- One of four feet under a 66 g toy drone; it also closes the lower end of a motor pod.
- Datum: pod's axis at its underside, heights upward in mm.
- Pod: underside 9.6 across; floor 1 thick with a 5.4 hole. Above the floor, six ribs stand round the axis with their inner edges at radius 3.4.
- Motor leads cross the pod from height 4.25 upward and must not be pressed.
- Load: 0.16 N standing; up to 1 J if the craft falls 1.5 m onto one foot. It also gets knocked sideways on carpet edges.
- Must not scratch a wooden floor. Pushed in by hand from below, without glue.
- Dry rooms, 5 to 35 °C. 400,000 a year.

A foot that cushions a fall, spares the floor and buttons into a hole wants to be soft, so it is injection moulded in thermoplastic elastomer.

Below the pod it is a cone 9.2 mm high, from a 9.3 mm flange down to a rounded tip. It is hollow, so it gives under a blow, with a 1.7 mm thick sole.

The stem fills the 5.4 mm hole. Above the floor a barb stands out 0.7 mm all round, and the 2.6 mm bore lets the stem fold inward as the barb passes. The same softness lets the barb strip out of the mould without a slide.

The barb's edge is straight for 1.5 mm and lies against the six ribs at radius 3.4. A sideways knock is therefore taken by the ribs as well as by the hole's thin edge. Above that the stem tapers as a lead-in and ends at 4 mm, just below the leads.

The model, in build123d:

```python
"""Foot. A hollow rubber cone; its barbed stem buttons into the pod's floor and leans on its ribs.
z = 0 is the foot's tip; the brief's datum, the pod's underside, lies at z = 9.2."""

from build123d import *

POD_Z = 9.2
POD_FLOOR_T = 1
FOOT_HOLE_D = 5.4
FOOT_FLANGE_D = 9.3
FOOT_STEM_H, FOOT_BARB, FOOT_GUIDE_H, FOOT_BORE_D = 4, 0.7, 1.5, 2.6      # the barb's land lies between the pod's ribs
FOOT_FLANK = [(4.65, 8.3), (3.7, 7), (3.3, 5), (2.9, 2.4), (2.2, 0.8), (0.8, 0)]      # radius, z

neck, bore, barb_z, top_z = FOOT_HOLE_D / 2, FOOT_BORE_D / 2, POD_Z + POD_FLOOR_T, POD_Z + FOOT_STEM_H
with BuildPart() as foot:
    with BuildSketch(Plane.XZ):
        with BuildLine():
            Spline(FOOT_FLANK)
            Polyline(FOOT_FLANK[0], (FOOT_FLANGE_D / 2, POD_Z), (neck, POD_Z), (neck, barb_z), (neck + FOOT_BARB, barb_z),
                     (neck + FOOT_BARB, barb_z + FOOT_GUIDE_H), (neck - 0.3, top_z), (bore + 0.1, top_z), (bore, 2.8), (0.7, 1.7), (0, 1.7), (0, 0), FOOT_FLANK[-1])
        make_face()
    revolve(axis=Axis.Z)

result = foot.part
```
